- Keeps a vacuum in where air passes from a turning disc into a fixed housing.
- Datum: the disc's axis, with heights above the glass.
- Housing: flat face at z 20 mm, with a round spigot of 40.9 mm radius that hangs down to z 17.7 mm. The seal is glued to it.
- Disc: smooth acetal flange, top at z 16.5 mm, from 39 to 56 mm radius. It turns both ways at 70 rpm and can drop 0.3 mm through bearing play.
- Vacuum inside: 2,600 Pa at work, 6,500 Pa at most.
- Drag: under 0.1 N m, with grease.
- Water and grit outside.
- 120,000 needed yearly.

A face lip suits this gap, because it follows the flange up and down. NBR stands grease and water, and the ring is pressed in one piece.

The body is 2 mm square and sits round the spigot against the housing, slightly stretched. The stretch, 0.25%, only centres it; the glue keeps it from turning with the disc. From it a lip of about 0.9 mm, with an outer edge 0.7 mm high, slopes outward and down to a radius of 45.6 mm. Outside air then pushes the lip onto the flange, so a stronger vacuum seals harder. A lip that sloped inward would be lifted.

The free tip reaches z 16.1 mm, 0.4 mm into the flange. When the disc drops by its 0.3 mm, 0.1 mm of squeeze is left. I estimate the drag at 0.05 N m, to be tested. The mould parts at the lip's outer edge, clear of the face that seals.

The model, in FreeCAD:

```python
"""Disc seal."""

import FreeCAD as App
import Part
from FreeCAD import Vector

WALL = 2.0
BELLY_Z = 20
SEAL_R, SEAL_LIP_R, SEAL_LIP_T, SEAL_SQUEEZE = 40.8, 45.6, 0.7, 0.4  # a greased face lip that the vacuum presses shut: with 3.3 N it drags 0.05 N m
PAD_H = 18.5
CLOTH = 4
RING_TOP = PAD_H - CLOTH


def section(*points):
    """A face in the XZ plane through (x, z) corners."""
    corners = [Vector(x, 0, z) for x, z in points]
    return Part.Face(Part.makePolygon(corners + corners[:1]))


SEAL_TIP_Z = RING_TOP + WALL - SEAL_SQUEEZE

root, heel, tip = SEAL_R + 2, BELLY_Z - 2, SEAL_TIP_Z
profile = section(
    (SEAL_R, BELLY_Z),
    (root, BELLY_Z),
    (root, heel + 0.6),
    (SEAL_LIP_R, tip + SEAL_LIP_T),
    (SEAL_LIP_R, tip),
    (SEAL_LIP_R - 0.5, tip),
    (root - 0.7, heel),
    (SEAL_R, heel),
)
seal = profile.revolve(Vector(0, 0, 0), Vector(0, 0, 1), 360)

result = seal
Part.show(result)
```
